- Bore for the piston that drives one stage of a photoresist pump through oil.
- Datum: stage axis and underside of the pump body, z up.
- The body has a Ø44 pocket with its roof at z 14.7, and four M4 threads on Ø55, at 45°. An O-ring 41 x 2 seals it at z 7.2.
- Piston: Ø36 over its seal, head 12 mm long, stroke 16 mm. It stops on the roof above and on this part below. The seal lies 2 to 6.5 mm under the crown, the wear ring 7.6 to 10.6.
- A bush, Ø30.96 x 7.5, guides the piston's rod below the lower stop. An M5 guide pin passes through it at 270°, z -17.3.
- Already in the body, at 0°, is a transducer; its 14 mm hexagon is 31.5 mm off axis.
- Oil up to 8.6 bar; 880 N at either stop.
- 600 a year.

Bore, spigot and bush seat have to share one axis, or the rod binds in its bush. I turn them in one chucking from 304 and hone the Ø36 bore last, for the seal.

Roof and lower stop must be 16 + 12 = 28 mm apart, which puts the lower shoulder at z = -13.3. At 880 N the piston bears on about 202 mm² of it, 4.4 MPa.

The hone needs somewhere to run out, so a groove 1.3 mm wide lies above the shoulder. It ends 0.1 mm short of the wear ring's lowest place. The lead-in at the top starts 0.2 mm above the seal's highest, so neither ring leaves the honed bore.

The wall is thinnest under the O-ring, 2.4 mm, where 8.6 bar gives 0.86 x 18 / 2.4 = 6.5 MPa.

The flange is milled to 46 mm across its flats, which clears the transducer's corners by 0.4 mm however they are turned. The spigot stops 0.3 mm below the roof, so that the flange seats first. Below, the wall is 6.5 mm thick and holds the guide pin's thread.

The model, in OpenSCAD:

```openscad
// Cylinder. z = 0 is its lower end, 21.3 mm below the underside of the pump body.

$fn = 180;

CLEAR_M4 = 4.5;
M5 = 5;
BOX_H = 146;
BOX_T = 1.2;
DECK_T = BOX_T;
CHASSIS_T = 6;
CHASSIS_Z = BOX_H - DECK_T - CHASSIS_T;
RIM_GROOVE_W = 2.65;
FIT = 0.06;  // play of a spigot in its register
BORE = 36;
STROKE = 16;
CYLINDER_D = 44;
CYLINDER_TOP = 153.5;
CYLINDER_FOOT = 8;
RUN_OUT_D = BORE + 0.6;  // for the hone
RUN_OUT_W = 1.3;
CYLINDER_FLANGE = 46;
CYLINDER_FLANGE_D = 64;
CYLINDER_FLANGE_T = 5;
CYLINDER_CIRCLE = 55;
CYLINDER_SEAL_ROOT = 40.8;
CYLINDER_SEAL_Z = 146;
PISTON_H = 12;
BUSH_D = 31;
CYLINDER_L = STROKE + PISTON_H + CYLINDER_FOOT;
CYLINDER_Z = CYLINDER_TOP - CYLINDER_L;
eps = 0.01;

r = CYLINDER_D / 2;
spigot = (CYLINDER_D - FIT) / 2;
groove = CYLINDER_SEAL_ROOT / 2;
seat = CHASSIS_Z - CYLINDER_Z;
seal = CYLINDER_SEAL_Z - CYLINDER_Z;
low = seal - RIM_GROOVE_W / 2;
high = seal + RIM_GROOVE_W / 2;
top = CYLINDER_L - 0.3;  // clear of the pocket's roof, so that the flange bears

// Half section, from its [radius, z] corners.
module profile() {
    polygon([
        [BUSH_D / 2, 0],
        [r - 0.5, 0],
        [r, 0.5],
        [r, seat - CYLINDER_FLANGE_T],
        [CYLINDER_FLANGE_D / 2, seat - CYLINDER_FLANGE_T],
        [CYLINDER_FLANGE_D / 2, seat],
        [spigot, seat],
        [spigot, low],
        [groove, low],
        [groove, high],
        [spigot, high],
        [spigot, top - 0.8],
        [spigot - 0.8, top],
        [BORE / 2 + 0.5, top],
        [BORE / 2, top - 1.5],
        [BORE / 2, CYLINDER_FOOT + RUN_OUT_W],
        [RUN_OUT_D / 2, CYLINDER_FOOT + RUN_OUT_W],
        [RUN_OUT_D / 2, CYLINDER_FOOT],
        [BUSH_D / 2, CYLINDER_FOOT]
    ]);
}

difference() {
    intersection() {
        rotate_extrude() profile();
        // flats pass the transducer's hexagon, however it is turned
        translate([-CYLINDER_FLANGE / 2, -CYLINDER_FLANGE / 2, -1])
            cube([CYLINDER_FLANGE, CYLINDER_FLANGE, CYLINDER_L + 2]);
    }

    // flange screws
    for (angle = [45 : 90 : 315])
        rotate([0, 0, angle])
            translate([CYLINDER_CIRCLE / 2, 0, -eps])
                cylinder(d = CLEAR_M4, h = CYLINDER_L + 2 * eps);

    // guide pin
    translate([0, 0, CYLINDER_FOOT / 2])
        rotate([90, 0, 0])
            cylinder(d = M5, h = r + 1);
}
```
